We need a plate that ties the saddle of a lap steel guitar to its wooden body. Take the saddle line as x = 0, with +x toward the head, and the strings' centre line as y = 0.

The saddle is 9 mm tall and 64 mm long, with a 6 mm wide flat foot and two M3 threads at y = ±20.6. Its crown must stand 12 mm above the wood. Six strings, up to 0.91 mm thick, rise through the body at x = -10.5, pitch 10.3 mm, then bend forward over the saddle. Together they load saddle and plate with 750 N forward and 750 N down.

A bared earth wire lies on the wood near x = 5.5, y = -12, and must make contact with the strings through this plate. A cover encloses the space from x = -26.5 to 13.5 and y = ±49. Sweat gets in. Yearly need: 3,000.

A 12 mm crown less a 9 mm saddle leaves 3 mm for the plate. Stainless steel 304 suits it: the strings bend over the hole edges, sweat reaches them, and a bare surface keeps the earth path to the wire clamped beneath.

The plate is 34.5 x 92 mm. Three 4 mm countersunk wood screws hold it, two on the saddle line at y = ±39 and one behind the string holes. They share the forward load at 250 N each, and the strings' downward pull helps by pressing the plate to the wood.

The string holes are 3 mm, opened to 4.6 mm at the top. That alone does not spare the string: from the hole's front edge to the crown it climbs 9.8 mm in 9 mm, at 47° or more, which is steeper than the countersink's 45°. It therefore bends over the corner where the countersink meets the hole, and a sharp corner there would kink and nick it. That corner is rounded to a 0.5 mm radius and polished; the string turns 43° at most, so the round's 45° takes the whole bend. The saddle's screws come from below, and their countersinks keep the heads out of the wood's way. The outline is laser-cut; holes are then drilled and countersunk from both sides, and the string holes' corners are rounded with a form tool and polished.

CAD program (CadQuery, mm):

```python
"""Bridge plate."""

import cadquery as cq

SADDLE_PITCH = 10.3
ROW = (2.5, 1.5, 0.5, -0.5, -1.5, -2.5)
BRIDGE_SCREW = (4, 20, 4.4, 2.8, 19)
SADDLE_SCREW = 3, 8, 3.4, 6.72  # ISO 10642 M3: the last is the head
BRIDGE_T, BRIDGE_W, BRIDGE_R, BRIDGE_X0, BRIDGE_X1 = 3, 92, 3, -26, 8.5  # from the saddle
SADDLE_HOLES = [(0, 20.6), (0, -20.6)]
BRIDGE_HOLES = [(0, 39), (0, -39), (-19, 0)]
STRING_HOLE_D, STRING_MOUTH, STRING_HOLES = 3, 4.6, [(-10.5, k * SADDLE_PITCH) for k in ROW]
STRING_BEND_R = 0.5  # the strings bend over the corner between hole and countersink; polished

plate = (
    cq.Workplane("XY", origin=((BRIDGE_X0 + BRIDGE_X1) / 2, 0, 0))
    .box(BRIDGE_X1 - BRIDGE_X0, BRIDGE_W, BRIDGE_T, centered=(True, True, False))
    .edges("|Z")
    .fillet(BRIDGE_R)
)
plate = (
    plate.faces(">Z")
    .workplane(origin=(0, 0, 0))
    .pushPoints(BRIDGE_HOLES)
    .cskHole(BRIDGE_SCREW[2], 2 * BRIDGE_SCREW[0], 90)
)
plate = (
    plate.faces(">Z")
    .workplane(origin=(0, 0, 0))
    .pushPoints(STRING_HOLES)
    .cskHole(STRING_HOLE_D, STRING_MOUTH, 90)
)
string_x, corner_z = STRING_HOLES[0][0], BRIDGE_T - (STRING_MOUTH - STRING_HOLE_D) / 2
string_corners = cq.selectors.BoxSelector(
    (string_x - 0.1, -BRIDGE_W / 2, corner_z - 0.1),
    (string_x + 0.1, BRIDGE_W / 2, corner_z + 0.1),
)
plate = plate.edges(string_corners).fillet(STRING_BEND_R)
plate = (
    plate.faces("<Z")
    .workplane(origin=(0, 0, 0))
    .pushPoints(SADDLE_HOLES)
    .cskHole(SADDLE_SCREW[2], SADDLE_SCREW[3], 90)
)

result = plate
```
